Two carriages, one for each arm of a rehabilitation robot, slide sideways on this beam to suit the patient's shoulder width. Its front carries two level guide rails, 300 mm long and 40 mm apart, on M4 screws every 60 mm; a lift plate is bolted to its back with four M8 screws, 58 mm either side of the middle and 20 mm above and below the centre line; M8 stop screws with 13 mm heads sit under it, the outermost 144.5 mm from the middle, and each carriage is clamped there at any place. Each arm can twist the beam forward with 180 N m, and ten beams are needed a year.

Everything here is screwed on in straight rows, some of it at places that change with the patient. Slotted 80 × 40 mm profile in 6063, standing on edge, has its slots 40 mm apart front and back and one underneath. Rails, lift plate, stops and clamps all use slot nuts, and nothing is drilled.

The outer stop heads reach 151 mm from the middle, so I saw the beam to 320 mm. That leaves 9 mm beyond each head.

One load to check is the pull on the upper bolts at the back. Both arms together give 360 N m, and over 40 mm that is 4.5 kN a bolt. A slot nut 22 mm long shears two lips 4.5 mm thick: 4,500 / (2 × 22 × 4.5) = 23 MPa. It also bends them, and that counts for more: the nut is 13.5 mm wide and bears 4.6 mm from their roots, which gives 2,250 × 4.6 / (22 × 4.5² / 6) = 139 MPa. 6063-T6 yields at 170 MPa or more, so the lips hold, with about a fifth in hand. The 40 mm is cautious, since the beam tips about its lower edge, nearly 60 mm below these bolts.

The model, in CadQuery:

```python
"""Cross beam. z runs along it from one end, so its middle is at z = 160; x points up."""

import cadquery as cq

CELL = 40
SLOT = 8.2
SLOT_LIP = 4.5
SLOT_DEEP = 12.2
SLOT_WIDE = 20
CORE_HOLE = 6.8
BEAM_L = 320

# The profile is 2 by 1 cells, with its corners cut off
beam = (
    cq.Workplane("XY")
    .rect(2 * CELL, CELL)
    .extrude(BEAM_L)
    .edges("|Z")
    .chamfer(2)
)

# One groove, open at y = 0 and running in along +y
half = [
    (SLOT / 2, 0),
    (SLOT / 2, SLOT_LIP),
    (SLOT_WIDE / 2, SLOT_LIP),
    (SLOT_WIDE / 2, SLOT_LIP + 2),
    (SLOT_WIDE / 2 - SLOT_DEEP + SLOT_LIP + 2, SLOT_DEEP),
]
groove = (
    cq.Workplane("XY")
    .polyline([(-u, v) for u, v in half] + half[::-1])
    .close()
    .extrude(BEAM_L)
)

for x, y, angle in [
    (-CELL / 2, -CELL / 2, 0),
    (CELL / 2, -CELL / 2, 0),
    (CELL, 0, 90),
    (CELL / 2, CELL / 2, 180),
    (-CELL / 2, CELL / 2, 180),
    (-CELL, 0, 270),
]:
    beam = beam.cut(groove.rotate((0, 0, 0), (0, 0, 1), angle).translate((x, y, 0)))

# The hollow between the two cores
arm = [(12, 7), (4, 15), (4, 16.5)]
quarter = arm + [(-u, v) for u, v in arm[::-1]]
hollow = (
    cq.Workplane("XY")
    .polyline(quarter + [(-u, -v) for u, v in quarter])
    .close()
    .extrude(BEAM_L)
)
beam = beam.cut(hollow)

cores = (
    cq.Workplane("XY")
    .pushPoints([(-CELL / 2, 0), (CELL / 2, 0)])
    .circle(CORE_HOLE / 2)
    .extrude(BEAM_L)
)

result = beam.cut(cores)
```
